Four winding ends of an oil-immersed transformer, two at 15.8 A and two at 43.3 A, must meet their outgoing leads on M6 brass screws with heads and nuts 14.2 mm across. The carrier for them, 600 a year, sits on the level top of a steel core clamp, which has two M8 holes 98 mm either side of the middle and ends 13 mm in front of their line. The leads rise through a comb in front with slots at 80, 58 and 36 mm left and 60 mm right of the middle, and the screws should stand in line with them. Bare live parts need at least 5 mm to steel in oil at up to 85 °C, and a fitter may lean on a screw with 100 N.

The carrier has to insulate, stay stiff in hot oil and take tightened screws, at a number that does not pay for a mould. It is routed and drilled from 5 mm phenolic laminate, 226 × 60 mm.

It rests on 27 mm of the clamp's top and reaches 33 mm beyond the edge. The screws stand 32 mm in front of the bolt line, so their heads, which lie underneath, are 32 − 13 − 7.1 = 11.9 mm from the clamp, where 5 mm is the least.

Their 6.6 mm holes follow the comb's slots, so a lead from each screw can run straight forward and up without crossing another. The closest are 22 mm apart, which leaves 7.8 mm between the nuts.

The overhang bends most at the clamp's edge, 19 mm behind the screws. If 38 mm of the width carries a 100 N push, it sees 100 × 19 / (38 × 5² / 6) = 12 MPa, which is low for laminate. Two 9 mm holes take the M8 bolts, and the corners are rounded to 4 mm.

CAD program (OpenSCAD, mm):

```openscad
// Coil terminal board.

$fn = 96;

eps = 0.01;

clear_6 = 6.6;
clear_8 = 9;
rail_hole_x = 98;
coil_board = [226, 60, 5];
coil_stud_out = 32;
coil_stud_x = [-80, -58, -36, 60];  // tap, brush, series in, series out
corner_radius = 4;
top_edge = 14;

module board_outline() {
    translate([-coil_board.x / 2, top_edge - coil_board.y])
        offset(r = corner_radius)
            offset(delta = -corner_radius)
                square([coil_board.x, coil_board.y]);
}

module hole(diameter, at) {
    translate([at.x, at.y, -eps])
        cylinder(d = diameter, h = coil_board.z + 2 * eps);
}

difference() {
    linear_extrude(coil_board.z)
        board_outline();

    for (x = [-rail_hole_x, rail_hole_x])
        hole(clear_8, [x, 0]);

    for (x = coil_stud_x)
        hole(clear_6, [x, -coil_stud_out]);
}
```
